This is what the thumb pushes to lock or free a pair of pruning shears, often in a glove. Heights are from the track plate it slides over, positions from its own axis.

- It is fixed for good on a knurled steel stem, 3.55 mm across, whose top is 7.5 mm up.
- Round the stem sits a washer 6.6 mm across. Its top is at 0.95 mm and rises 0.55 mm in use. Its rim has a small moulding mark that must not rub.
- On the washer stands a coil spring, 6 mm outside, which this part must hold central and squeezed to 3.8 mm.
- It slides 7 mm without touching the plate. At one end a nut flange comes within 8.5 mm of the axis; at the other, a screw head within 9.3 mm.
- The thumb pushes sideways with up to 15 N.
- It is exposed to rain and soil. 200,000 are made yearly.

Everything under the button has to stay in place without extra parts, so the button is also the spring's housing. It is C10C steel, cold formed in one piece with a blind bore, then blackened and oiled. Blackening alone hardly resists rust, so in rain and soil the button needs oil again from time to time. The closed top keeps rain off the stem from above, though water can still creep in through the gap over the plate.

The 3.5 mm bore is 0.05 mm smaller than the stem and grips it over about 2.15 mm, between the 0.3 mm rounding at the bore's mouth and that of the stem's end. It is pressed on until 0.3 mm remains above the plate.

The hollow's floor is then 4.75 mm above the plate, which squeezes the spring to 3.8 mm. The hollow is 6.6 mm across at its floor, to centre the spring, and opens to 8.2 mm at the mouth, which clears the mark on the washer's rim.

Outside, the base is 14.2 mm across, leaving about 1.4 mm to the nut flange. The button steps in to 7 mm at a height of 7.9 mm, and its top is at 8.8 mm. The rounded steps give a glove something to push on and have no undercut, so the tools can form them.

CAD program (CadQuery, mm):

```python
"""Lock button, with z = 0 at its lower face, 0.3 mm above the plate."""

import cadquery as cq
import math

BUTTON_STEPS, BUTTON_GAP = [(14.2, 3.6), (13, 6.2), (10, 7.6), (7, 8.5)], 0.3  # diameter and height; the gap to the plate
BUTTON_BORE = 3.5
BORE_TOP = 7.4
RECESS_D, MOUTH_D = 6.6, 8.2  # the button's hollow centres the drag spring, and its mouth clears the washer's gate
WASHER_D = 6.6
WASHER_T = 0.7
NOSE_D = 4.7
NOSE_ANGLE = 40
DRAG_L = 3.8
PLATE_T = 0.8
TRACK = 3
HOOK_T = 4
PLATE_TOP = HOOK_T + PLATE_T
NOSE_H, CLICK = ((d - NOSE_D) / 2 * math.tan(math.radians(NOSE_ANGLE)) for d in (WASHER_D, 2 * TRACK))
WASHER_Z = PLATE_TOP - CLICK
DRAG_Z = WASHER_Z + NOSE_H + WASHER_T
BUTTON_Z = PLATE_TOP + BUTTON_GAP
RECESS_H = DRAG_Z + DRAG_L - BUTTON_Z


def outline(corners):
    """The closed line through corners, each rounded to its radius; the first one is sharp."""
    line = cq.Workplane("XZ").moveTo(*corners[0][:2])
    for before, (x, y, radius), after in zip(corners, corners[1:], corners[2:] + corners[:1]):
        if radius == 0:
            line = line.lineTo(x, y)
            continue
        corner = cq.Vector(x, y)
        back = (cq.Vector(*before[:2]) - corner).normalized()
        ahead = (cq.Vector(*after[:2]) - corner).normalized()
        half = back.getAngle(ahead) / 2
        setback = radius / math.tan(half)
        start, end = corner + back * setback, corner + ahead * setback
        middle = corner + (back + ahead).normalized() * (radius / math.sin(half) - radius)
        line = line.lineTo(start.x, start.y).threePointArc((middle.x, middle.y), (end.x, end.y))
    return line.close()


def turned(corners):
    """A solid about Z from the corners (r, z, radius) of its half section."""
    return outline(corners).revolve(360, (0, 0), (0, 1))


def button_profile():
    """The button's half section, from the floor of its bore round the outside to its top."""
    bore, recess = BUTTON_BORE / 2, RECESS_D / 2
    corners, below = [(0, BORE_TOP, 0), (bore, BORE_TOP, 0), (bore, RECESS_H, 0.3), (recess, RECESS_H, 0.2), (MOUTH_D / 2, 0, 0.2)], 0
    for d, h in BUTTON_STEPS:
        corners += [(d / 2, below, 0.3 if below == 0 else 0), (d / 2, h, 0.5)]
        below = h
    return [*corners, (0, below, 0)]


result = turned(button_profile())
```
